Please design the plate that carries a robot arm's slewing bearing. Datum: the slewing axis, z = 0 at the plate's top, x forward.

- Bearing: outer ring 120 mm across, 15 high, its underside at z -7, with eight M5 screws on a 105 mm circle. They reach 6.4 mm below it. Its inner ring, 84.5 across, turns.
- Four 14 mm pillars with M5 threads end at z -15, at x ±46, y ±86.
- A drive shaft's 10 mm end comes up at x 0, y 60 as far as z -10.5 and needs a bearing.
- A sheet cover wraps front and sides, 206 mm wide inside, with its front inner face at x 62. It has two 4.5 mm holes a side, at x -46 and 42, z -7.5. Another cover starts at x -63.

The arm tips the bearing with 17 N m and weighs 70 N; twist reaches 20 N m. Two a year.

The bearing needs a flat, stiff seat, and the drive shaft must stay at its distance from the slewing axis. So both seats are milled in one solid 15 mm plate of 6061; folded sheet would hold neither.

The plate is 124.5 × 206 mm and fills the cover, 0.5 mm short of the one behind. A 120.1 mm recess, 7 deep, centres the bearing and leaves an 8 mm floor, enough for the screws' 6.4 mm. An 88 mm opening clears the turning ring by 1.75 mm all round.

From below, a 12 mm pocket, 6 deep, takes a flanged polymer bush for the shaft. It keeps 2 mm of metal under the bearing's recess. The pillar screws are countersunk, so the top stays clear for the arm. Four M4 threads in the edges hold the cover.

The model, in build123d:

```python
"""Turret top. The slewing axis is at x = y = 0, as in the brief, but the plate's top lies at z = 214."""

import math
from build123d import *

PITCH = {2: 0.4, 2.5: 0.45, 3: 0.5, 4: 0.7, 5: 0.8, 6: 1, 12: 1.25, 14: 1}  # ISO 261 thread pitches: coarse up to 6, fine for 12 and 14
CLEAR = {2: 2.4, 2.5: 2.9, 3: 3.4, 4: 4.5, 5: 5.5, 6: 6.6}  # ISO 273 clearance holes
SUNK_HEAD = 2.24  # ISO 10642: head over thread diameter
COVER_TOP = 214
COVER_W = 210
COVER_FRONT = -5
TURRET_X = 58
TURRET_FRONT = 122
TOP_T = 15
SKIRT_T = 2
SKIRT_SCREWS = (12, 100)
TOP_Z = COVER_TOP - TOP_T
PILLARS = [(x, y) for x in (-46, 46) for y in (-86, 86)]
SLEW_OD = 120
SLEW_OUTER_BOLTS = 105
SLEW_SINK = 7
SLEW_TRACK = 85
SLEW_MODULE = 1.5
SLEW_TEETH = 60
SLEW_PINION = 20
CLUTCH_POCKET = 6
SLEW_CENTRES = SLEW_MODULE * (SLEW_TEETH + SLEW_PINION) / 2
PIVOT_BUSH = 12
SUB = Mode.SUBTRACT
DOWN = (Align.CENTER, Align.CENTER, Align.MAX)


def polar(r, angle):
    return r * math.cos(math.radians(angle)), r * math.sin(math.radians(angle))


def circle_of(diameter, count=4, start=45):
    return [polar(diameter / 2, start + 360 * k / count) for k in range(count)]


def facing(point, way):
    """A place whose z axis points along way."""
    return Plane(point, z_dir=way).location


def holes(d, points):
    """Round holes in the open sketch."""
    with Locations(*points):
        Circle(d / 2, mode=SUB)


def drill(d, places, depth=None):
    """Holes in the open part, down the z axis of each place."""
    with Locations(*places):
        Cylinder(d / 2, depth or 1000, align=DOWN if depth else Align.CENTER, mode=SUB)


def revolved(points):
    """A solid of revolution about z from (radius, z) points."""
    with BuildPart() as solid:
        with BuildSketch(Plane.XZ):
            Polygon(*points, align=None)
        revolve(axis=Axis.Z)
    return solid.part


def tap_drill_depth(d, depth):
    return depth + 3 * PITCH[d]


def tap(d, depth, places):
    """Blind tapped holes: the thread, the tap drill beyond it and the drill's point."""
    core, deep = (d - PITCH[d]) / 2, tap_drill_depth(d, depth)
    tool = revolved([(0, 0), (d / 2, 0), (d / 2, -depth), (core, -depth), (core, -deep), (0, -deep - 0.6 * core)])
    with Locations(*places):
        add(tool, mode=SUB)


def countersink(d, places, depth):
    r, head = CLEAR[d] / 2, SUNK_HEAD * d / 2
    tool = revolved([(0, 0), (head, 0), (r, r - head), (r, -depth), (0, -depth)])
    with Locations(*places):
        add(tool, mode=SUB)


TOP_REAR, TOP_FRONT, TOP_W = COVER_FRONT + 0.5 - TURRET_X, TURRET_FRONT - SKIRT_T - TURRET_X, COVER_W - 2 * SKIRT_T
SKIRT_Z = COVER_TOP - TOP_T / 2


def skirt_screws():
    return [facing((x - TURRET_X, s * TOP_W / 2, SKIRT_Z), (0, s, 0)) for x in SKIRT_SCREWS for s in (-1, 1)]


with BuildPart() as top:
    with BuildSketch(Plane.XY.offset(TOP_Z)):
        with Locations(((TOP_REAR + TOP_FRONT) / 2, 0)):
            RectangleRounded(TOP_FRONT - TOP_REAR, TOP_W, 2.5)
        holes(SLEW_TRACK + 3, [(0, 0)])
        holes(5, circle_of(SLEW_OUTER_BOLTS, 8, 22.5))
    extrude(amount=TOP_T)
    drill(SLEW_OD + 0.1, [(0, 0, COVER_TOP)], SLEW_SINK)
    drill(PIVOT_BUSH, [facing((0, SLEW_CENTRES, TOP_Z), (0, 0, -1))], CLUTCH_POCKET)  # for the drive shaft's bush
    countersink(5, [(x, y, COVER_TOP) for x, y in PILLARS], TOP_T)
    tap(4, 7, skirt_screws())

result = top.part
```
